- Push-down latch in the rear of a robot vacuum's dust bin. One finger presses it and pulls the bin out; pushing the bin home must latch it unaided.
- Datum: the vertical guide axis and the lower edge of the top shell's rim. Depths run down.
- Rim: 3 mm high, inner face 9.2 mm behind the axis. Catch it from inside.
- Bin floor: guide hole 5.7 mm, depth 43 to 45 mm. A 2.9 mm screw with washer keeps the latch in from below.
- Spring: 10 mm across, on the bin floor, 2.9 N when compressed to 34 mm. Travel 3.6 mm.
- Well: 38.2 mm wide, front wall 8.7 mm ahead of the axis.
- Opening in the bin's round back: 35.2 mm wide, depth 4.3 to 33.2 mm. The travel must leave no open gap at rest. The back has a radius of 174.7 mm, lies 11.7 mm behind the axis, and is 1.1 mm thick where the latch slides behind it.
- Bin lid: slot 17.2 mm wide, 3.2 to 9.4 mm behind the axis, depth 2 to 4 mm. The hook passes up through it, and leans on its front edge under load.
- Load: a full bin hanging from the latch, 6 N, and the bin's lip seals, which push it rearward with 5 N: 11 N together.
- 50,000 a year.

The latch is a visible button, a guide and a hook in one, so I mould it in ABS as a hollow cap with 1.8 mm walls, open at the bottom. The face is thicker, up to 5.8 mm from front to back round its dish, and may show sinks there.

A central stem runs down through the bin's floor. It tapers from 6.2 to 5.4 mm, guides the latch and takes the screw, and the spring sits round it.

The hook reaches 2.7 mm up behind the rim. Pressed by 3.6 mm, it clears the rim by 0.9 mm. Its back is upright, so a pull can't cam it down. Its front slopes at about 33 degrees, so the bin latches as it slides home. A 2.4 mm wall with three ribs carries that slope in place of a solid block. If the hook's root ran into the face's upper edge, the two would be 5.3 mm thick together, which can sink. So a groove 1 mm wide and 2.4 mm deep, open at the top, parts them.

The face is 34.6 mm wide, flush with the bin, with a dish 4 mm deep for the finger. Below it a set-back skirt closes the part of the opening that the travel needs. The dish faces backward, so one slide forms the face.

The dish must also pull the bin out. With a lower wall that slopes outward at 35 degrees, a finger would need friction above 0.7 (tan 35°) to pull at all, and would slip off. So that wall slopes the other way, 20 degrees down toward the front, and the finger hooks behind it. The wall behind the dish stands 2 mm further in than the skirt's, which leaves 1 mm to the spring, and the slide draws back and 22 degrees upward. The face's two rounded lower corners would catch it, so their edges slope in toward the face by 24 degrees.

The part in CadQuery (millimetres):

```python
"""Bin release, the latch of the brief, drawn upside down: z runs down from the robot's top. The brief's datum, the lower edge of the rim, is z = 6, and the guide axis stands at x = 0, y = -163. The rear is toward -y."""

import math
import cadquery as cq

SKIN = 3
DRAFT = 0.6
SEAM = 0.3  # gap between the skirt and the bin's wall
PILOT_D = 2.4
RADIUS = 175
BELLY_Z = 70
PARTING_Z = 57
SEAM_Z = 6  # lower edge of the top shell's rim
BIN_GAP = 0.6
LATCH_Y = -163
LATCH_WELL_X, LATCH_WELL_Y = 21.5, -152  # outside of the well's side and front walls
RELEASE_W = 34.6
RELEASE_CORNER = 4.2
RELEASE_Z0 = 13
RELEASE_Z1 = 40
RELEASE_FACE, RELEASE_FADE = (10.6, 35.3), 4.5  # its face is flush with the bin between these heights, and falls away to a skirt behind the opening's edge
FINGER_DISH, FINGER_DEPTH = (-15.5, 14, 15.5, 28.6, 3), 4  # seen along the slide
SLIDE_RISE, SLIDE_DRAFT = 22, 2  # the face's slide draws back and upward, so the dish's lower wall can hold a finger that pulls
RELEASE_RIM = 1.1  # the bin's wall in front of the skirt
HOOK_BACK_Y, HOOK_FRONT_Y = -171.95, -166.3  # the release's hook, behind the top shell's rim
RELEASE_SEAT_Z = 51


def rect(x0, y0, x1, y1, r=0):
    sketch = cq.Sketch().push([((x0 + x1) / 2, (y0 + y1) / 2)]).rect(x1 - x0, y1 - y0).reset()
    return sketch.vertices().fillet(r).reset() if r else sketch


def prism(sketch, z0, z1, draft=DRAFT):
    """The sketch at z0, extruded to z1. It narrows on the way by the draft."""
    return cq.Workplane("XY", origin=(0, 0, z0)).placeSketch(sketch).extrude(z1 - z0, taper=draft)


def post(d, z0, z1, draft=DRAFT, at=(0, 0)):
    """A round boss or hole of diameter d at z0."""
    height = abs(z1 - z0)
    return cq.Solid.makeCone(
        d / 2,
        d / 2 - height * math.tan(math.radians(draft)),
        height,
        cq.Vector(*at, z0),
        cq.Vector(0, 0, z1 - z0),
    )


def lean(height):
    """What the draft amounts to over a height."""
    return height * math.tan(math.radians(DRAFT))


def bin_radius(z):
    return RADIUS - BIN_GAP + lean(PARTING_Z - z)


def release_face(y):
    """The face's outline at this y, seen from behind. Its foot rises toward the rear, to let the slide pass."""
    drop = (y + RADIUS - 3) * math.tan(math.radians(SLIDE_RISE + SLIDE_DRAFT))
    face = rect(-RELEASE_W / 2, RELEASE_FACE[0], RELEASE_W / 2, RELEASE_FACE[1] + drop, RELEASE_CORNER)
    return face.moved(cq.Location(cq.Vector(0, 0, -y)))


def release_body(z0, z1, less=0.0):
    """The release's plan at z0, drawn in by less, extruded to z1. Its rear follows the bin's round wall."""
    half = LATCH_WELL_X - 2.7
    plan = rect(-half + less, -190, half - less, LATCH_WELL_Y - 2.7 - less, 3.5 - less)
    return prism(plan, z0, z1).intersect(post(2 * (bin_radius(RELEASE_Z1) - RELEASE_RIM - SEAM - less), z0, z1))


at, (top, foot), back = (0, LATCH_Y), RELEASE_FACE, RADIUS - 3.7

ribbed = prism(rect(-8, -180, 8, HOOK_BACK_Y + 2.4), RELEASE_Z0 + 1, 0)
for x in (-6, 0, 6):
    ribbed = ribbed.union(prism(rect(x - 0.9, -175, x + 0.9, -160), RELEASE_Z0 + 1, 0))
hook = (
    cq.Workplane("YZ")
    .polyline([
        (HOOK_BACK_Y - 0.1, RELEASE_Z0 + 1),
        (HOOK_BACK_Y, SKIN + 0.3),
        (HOOK_BACK_Y + 0.8, SKIN + 0.3),
        (HOOK_FRONT_Y, SEAM_Z + 0.5),
        (HOOK_FRONT_Y + 0.05, RELEASE_Z0 + 1),
    ])
    .close()
    .extrude(9, both=True)
    .intersect(ribbed)
)

fade = (bin_radius(foot - RELEASE_FADE), foot - RELEASE_FADE)
profile = (
    cq.Sketch()
    .polygon([
        (back, 0),
        (bin_radius(0), 0),
        fade,
        (bin_radius(foot) - RELEASE_RIM - 2 * SEAM, foot - 0.2),
        (back, foot - 0.2),
        (back, 0),
    ])
    .vertices(cq.selectors.NearestToPointSelector((*fade, 0)))
    .fillet(12)
    .reset()
)
flush = cq.Workplane("YZ").placeSketch(profile).revolve(360, (0, 0, 0), (0, 1, 0))
face = (
    cq.Workplane("XZ")
    .placeSketch(release_face(-RADIUS - 1), release_face(-RADIUS + 5))
    .loft(ruled=True)
    .intersect(flush)
)

dish = (
    cq.Workplane("XZ", origin=(0, -RADIUS - 1, 0))
    .placeSketch(rect(*FINGER_DISH))
    .extrude(-15, taper=SLIDE_DRAFT)
    .rotate((0, -RADIUS, FINGER_DISH[1]), (1, -RADIUS, FINGER_DISH[1]), SLIDE_RISE)
    .cut(post(2 * (bin_radius(0) - FINGER_DEPTH), 0, BELLY_Z))
    .faces(">Y")
    .edges()
    .fillet(1)
)

wall = release_body(foot - 2.5, RELEASE_Z0 + 1, 0.9).cut(post(2 * (back - 2), RELEASE_Z1, 10))  # the wall behind the dish
groove = prism(rect(-9, HOOK_BACK_Y - 1.1, 9, HOOK_BACK_Y + 1.5), top - 1, RELEASE_Z0)  # parts the face's upper edge from the hook, which fills the rest

release = (
    release_body(RELEASE_Z1, top - 0.2)
    .cut(post(2 * back, RELEASE_Z0, 0, -DRAFT))
    .union(face)
    .cut(release_body(RELEASE_Z1, RELEASE_Z0 + 2, 1.8))
    .union(wall)
    .cut(dish)
    .cut(groove)
    .union(post(6.2, RELEASE_Z0 + 1, RELEASE_SEAT_Z, at=at))
    .union(hook)
    .cut(post(PILOT_D, RELEASE_SEAT_Z, RELEASE_SEAT_Z - 11, at=at))
    .cut(post(3.2, RELEASE_Z0, RELEASE_SEAT_Z - 12.5, at=at))
)

result = release
```
